In a small transport robot, a coil spring presses each drive wheel to the floor. This part carries the spring's lower end on the swinging wheel arm. Datum: the spring's axis, at the plane on which the spring's seat rests.

- The arm is an 8 mm mild steel plate. Its upright face lies 26 mm outboard of the axis.
- The seat has a 28 mm flange and, below it, a pilot 12 mm across and 3 mm long.
- Spring force: up to 280 N, straight down.
- A reducer passes beneath, its top 10.5 mm below the datum.
- Cables run 20 mm inboard of the axis.
- An M6 thread comes through the arm's face level with the axis, centred 0.5 mm below the datum. It is drilled and tapped after this part is in place, and the tools need 6 mm of run-out.
- Dry, dusty indoor use; 400 a year.

The spring asks for a short, stiff shelf in the 10.5 mm above the reducer. An 8 mm plate of S235 fits with 2.5 mm to spare. It is laser-cut flat and welded to the arm, so it needs no bends or screws.

The plate is 36 mm wide and ends 15 mm inboard of the spring's axis. That supports the whole 28 mm flange and stays clear of the cables. A 12.5 mm hole takes the pilot with 0.25 mm of play all round.

At the arm, a notch 14 mm wide and 8 mm deep lets the M6 drill and tap run out. It leaves two lands of 11 mm to weld. They carry 280 N × 26 mm = 7.3 N m on a section modulus of 22 × 8² / 6 = 235 mm³, which is 31 MPa. The two free corners are rounded to 5 mm.

The model, in CadQuery:

```python
"""Spring bracket. Butts on the rocker's inner face over the reducer, and is welded from above and at its sides; x runs outward from the spring's axis."""

import cadquery as cq

ARM_IN, ARM_T = 208, 8
SPRING_X = 182
SPRING_BRACKET_W = 36
SPRING_BRACKET_RIM = 15
SPRING_BRACKET_NOTCH = (8, 14)
SEAT_HOLE = 12.5

notch = (
    cq.Workplane("XY", origin=(ARM_IN - SPRING_X, 0, 0))
    .rect(2 * SPRING_BRACKET_NOTCH[0], SPRING_BRACKET_NOTCH[1])
    .extrude(-ARM_T)
    .edges("|Z")
    .fillet(4)
)

bracket = (
    cq.Workplane("XY", origin=(-SPRING_BRACKET_RIM, 0, -ARM_T))
    .box(ARM_IN - SPRING_X + SPRING_BRACKET_RIM, SPRING_BRACKET_W, ARM_T, centered=(False, True, False))
    .edges("|Z and <X")
    .fillet(5)
    .cut(notch)
    .cut(cq.Workplane("XY").circle(SEAT_HOLE / 2).extrude(-ARM_T))
)

result = bracket
```
